- Middle shaft of a two-stage spur drive that rolls a robot's forearm. It carries the first stage's gear and drives the last wheel.
- Datum: back of the front bearing's outer ring; sizes run along the shaft.
- Two taper roller bearings 25 × 52 × 16.25, backs outward, at 0 and 107.5.
- Gear: bore 30 with an 8 mm keyway, from 16.25 to 44.25. It's pressed on from the front.
- Wheel: 96 teeth, module 3, shift −0.4, teeth from 46.25 to 88.25, axis 163.5 away.
- Torque 190 N m rated, 500 N m peak, both ways, at up to 185 rpm in oil.
- Backlash at the wheel is 0.06 at most. The shop can't grind gear teeth.
- 400 a year.

The centre distance and the wheel leave 13 teeth for the pinion. So few would be undercut, so they get a shift of +0.4, which matches the wheel's −0.4. A pinion that small has no room for a bore and a key, so it is cut on the shaft itself.

The shaft is 16MnCr5: turned, keyseated, hobbed and case-hardened, then ground on its seats. The teeth are 45 long and overlap the wheel's at both ends. For the backlash, shafts are sorted by tooth thickness after hardening and picked to suit.

The gear's seat is short, so it is 0.06 over size. That fit holds over 0.7 kN m at nominal sizes, and an 8 × 18 key backs it up. Under the keyseat 26 mm remain, twisted by 145 MPa at 500 N m. The gear is pressed up against the ends of the teeth.

Journals are 0.02 over size, and a 32 mm collar meets the rear bearing.

CAD program (FreeCAD, mm):

```python
"""Axis 4 pinion shaft, along z. The back of the front bearing's outer ring lies at z = 140.75, and the rear is toward +z."""

import math
import FreeCAD as App
import Part
from FreeCAD import Vector

CHAMFER = 0.4
SNUG = 0.02
DRIVE_FIT = 0.06  # over size in the gear of axis 4, whose seat is short

MODULE, TEETH, SHIFT = 3, 13, 0.4
BACKLASH = 0.02  # off each tooth

GEAR_4 = (160, 182)  # low, high
PINION_4 = (185, 230)
SHAFT_4_BEARING = (25, 52, 16.25)
SMALL_KEY = (8, 7, 18)
KEY_DEPTH = 4
SEAT_4 = 30

TIP_D = MODULE * (TEETH + 2 + 2 * SHIFT)
ROOT_D = TIP_D - 4.5 * MODULE


def polar(radius, angle, z):
    return Vector(radius * math.cos(math.radians(angle)), radius * math.sin(math.radians(angle)), z)


def flank(radius):
    """Half the angle that a tooth spans at that radius."""
    pressure, base = math.radians(20), MODULE * TEETH / 2 * math.cos(math.radians(20))
    here = math.acos(min(base / radius, 1))
    thick = math.pi / 2 + 2 * SHIFT * math.tan(pressure) - BACKLASH / MODULE
    return math.degrees(thick / TEETH + math.tan(pressure) - pressure - math.tan(here) + here)


def spline(points):
    curve = Part.BSplineCurve()
    curve.interpolate(points)
    return curve.toShape()


def toothed(z):
    """The outline of an involute gear, with a tooth on +x."""
    root, tip = ROOT_D / 2, TIP_D / 2
    radii = [root + (tip - root) * t for t in (0, 0.2, 0.45, 0.72, 1)]
    edges, step, foot = [], 360 / TEETH, flank(root)
    for k in range(TEETH):
        up, down = [[polar(r, k * step + side * flank(r), z) for r in radii] for side in (-1, 1)]
        edges += [
            spline(up),
            Part.Arc(up[-1], polar(tip, k * step, z), down[-1]).toShape(),
            spline(down[::-1]),
            Part.Arc(polar(root, k * step + foot, z), polar(root, (k + 0.5) * step, z), polar(root, (k + 1) * step - foot, z)).toShape(),
        ]
    return Part.Face(Part.Wire(edges))


def stepped(outside):
    """A turned piece about z, from the (diameter, level) corners of its outside, from the low end up."""
    points = [Vector(d / 2, 0, z) for d, z in outside]
    points += [Vector(0, 0, outside[-1][1]), Vector(0, 0, outside[0][1])]
    profile = Part.Face(Part.makePolygon(points + points[:1]))
    return profile.revolve(Vector(0, 0, 0), Vector(0, 0, 1), 360)


def keyseat(floor, level, length, width, height):
    """A keyseat with round ends, along z, cut from +x down to its floor."""
    r, end = width / 2, (length - width) / 2
    a, b = Vector(floor, -r, level - end), Vector(floor, -r, level + end)
    c, d = Vector(floor, r, level + end), Vector(floor, r, level - end)
    edges = [
        Part.LineSegment(a, b).toShape(),
        Part.Arc(b, Vector(floor, 0, level + end + r), c).toShape(),
        Part.LineSegment(c, d).toShape(),
        Part.Arc(d, Vector(floor, 0, level - end - r), a).toShape(),
    ]
    return Part.Face(Part.Wire(edges)).extrude(Vector(height, 0, 0))


SHAFT_4_CUP_X = (GEAR_4[0] - SHAFT_4_BEARING[2] - 3, PINION_4[1] + SHAFT_4_BEARING[2] + 2)
CONE_4 = (SHAFT_4_CUP_X[0] + SHAFT_4_BEARING[2], SHAFT_4_CUP_X[1] - SHAFT_4_BEARING[2])
JOURNAL_4 = SHAFT_4_BEARING[0] + SNUG
SEAT_D = SEAT_4 + DRIVE_FIT
HUB_D = ROOT_D - 0.2

shaft = stepped([
    (JOURNAL_4 - 2 * CHAMFER, SHAFT_4_CUP_X[0]),
    (JOURNAL_4, SHAFT_4_CUP_X[0] + CHAMFER),
    (JOURNAL_4, CONE_4[0] + 0.5),
    (SEAT_D - 2 * CHAMFER, CONE_4[0] + 0.5),
    (SEAT_D, CONE_4[0] + 0.5 + CHAMFER),
    (SEAT_D, PINION_4[0]),
    (HUB_D, PINION_4[0]),
    (HUB_D, PINION_4[1]),
    (32, PINION_4[1]),
    (32, CONE_4[1] - CHAMFER),
    (32 - 2 * CHAMFER, CONE_4[1]),
    (JOURNAL_4, CONE_4[1]),
    (JOURNAL_4, SHAFT_4_CUP_X[1] - CHAMFER),
    (JOURNAL_4 - 2 * CHAMFER, SHAFT_4_CUP_X[1]),
])
pinion = toothed(PINION_4[0]).extrude(Vector(0, 0, PINION_4[1] - PINION_4[0]))
key = keyseat(SEAT_4 / 2 - KEY_DEPTH, (GEAR_4[0] + GEAR_4[1]) / 2, SMALL_KEY[2], SMALL_KEY[0], KEY_DEPTH + 1)

result = shaft.fuse(pinion).removeSplitter().cut(key)
Part.show(result)
```
